Design the piece that carries two folding blades on a drone motor.

Datum: the rotor's axis at the motor's seat, z up, mm.

- Motor: seat 36 across, pilot 18 across and 2.5 high, four M3 threads on a 26 circle. Outside the seat the motor's top lies 3 lower.
- Blades: pivots 31 to each side, on steel posts 8 in diameter that must not turn. The roots are 9 thick and 12 in radius, with a 0.5 washer above and below.
- A separate 3 mm plate on top holds the posts' upper ends and is fixed by the same four screws.
- At 5,330 rpm each blade pulls outward with 3.7 kN, about half of it on this piece. Thrust is up to 170 N, half on each blade and centred about 270 from the axis, and torque 5.6 N m.
- The blades swing by hand for transport.
- Rain, dust, herbicide.
- Yearly need: 180.

The blades' pull governs here, but thrust adds nearly as much. Of the pull, this piece takes about 1.8 kN per blade through an arm 4 mm thick and 26 mm wide. Each blade's 85 N of thrust also bends it upward at the pivot, with 85 × (270 − 31) = 20,300 N mm if the blade is stiff. The arm and the top plate, 13.5 mm apart from middle to middle, take this as a couple, which adds 20,300 / 13.5 = 1,500 N to the arm's pull. Beside the post's hole the two make 3,300 / (18 × 4) = 46 MPa, and the hole's wall sees 3,300 / (8 × 4) = 103 MPa. 7075-T6 still leaves plenty for fatigue and keeps a firm grip on pressed posts.

Left bare, though, 7075-T6 pits in rain and herbicide, most of all beside steel posts, and pits start fatigue cracks. So the hub is anodised and sealed before the posts go in, with the two 8 mm holes masked to keep their size, and the posts are pressed in wet with retaining compound, which covers the bare walls. The film costs some fatigue strength, but not in the masked holes, where the stress peaks. It also narrows the bore by about 0.015 mm, so the bore's 18 mm is its size after anodising.

A round block, 35 mm across, rises 10 mm above the arms. That is exactly root plus two washers, so the top plate lies flat on it. The blade roots clear the block by 31 − 12 − 17.5 = 1.5 mm.

The 18 mm bore centres the hub on the pilot, and the four holes have normal M3 clearance. Bore and post holes are milled in one setting from above, which keeps both blades at the same radius. Where arms and block meet, 3.2 mm fillets suit the cutter.

The part in OpenSCAD (millimetres):

```openscad
// Propeller hub.

$fn = 96;

SIDES = [1, -1];
CLEAR = 3.4;  // M3
SHAFT_HEAD_D = 18;
PROP_PCD = 26;
BLADE_R = 31;
HUB_W = 26;
HUB_T = 4;
HUB_BLOCK_D = 35;
HUB_GAP = 10;
HUB_BLEND = 3.2;
BLADE_POST_D = 8;
eps = 0.01;

module square_on(pcd) {
    for (k = [0:3])
        rotate([0, 0, 45 + 90 * k])
            translate([pcd / 2, 0, 0])
                children();
}

module hole(d, depth) {
    translate([0, 0, -eps])
        cylinder(d = d, h = depth + 2 * eps);
}

module hub_plan() {
    offset(r = -HUB_BLEND)
        offset(delta = HUB_BLEND)
            union() {
                hull()
                    for (s = SIDES)
                        translate([s * BLADE_R, 0])
                            circle(d = HUB_W);
                circle(d = HUB_BLOCK_D);
            }
}

difference() {
    union() {
        linear_extrude(HUB_T)
            hub_plan();
        cylinder(d = HUB_BLOCK_D, h = HUB_T + HUB_GAP);
    }
    hole(SHAFT_HEAD_D, HUB_T + HUB_GAP);  // its size after anodising
    square_on(PROP_PCD)
        hole(CLEAR, HUB_T + HUB_GAP);
    for (s = SIDES)
        translate([s * BLADE_R, 0, 0])
            hole(BLADE_POST_D, HUB_T);  // masked for anodising; the post is pressed in wet with retaining compound
}
```
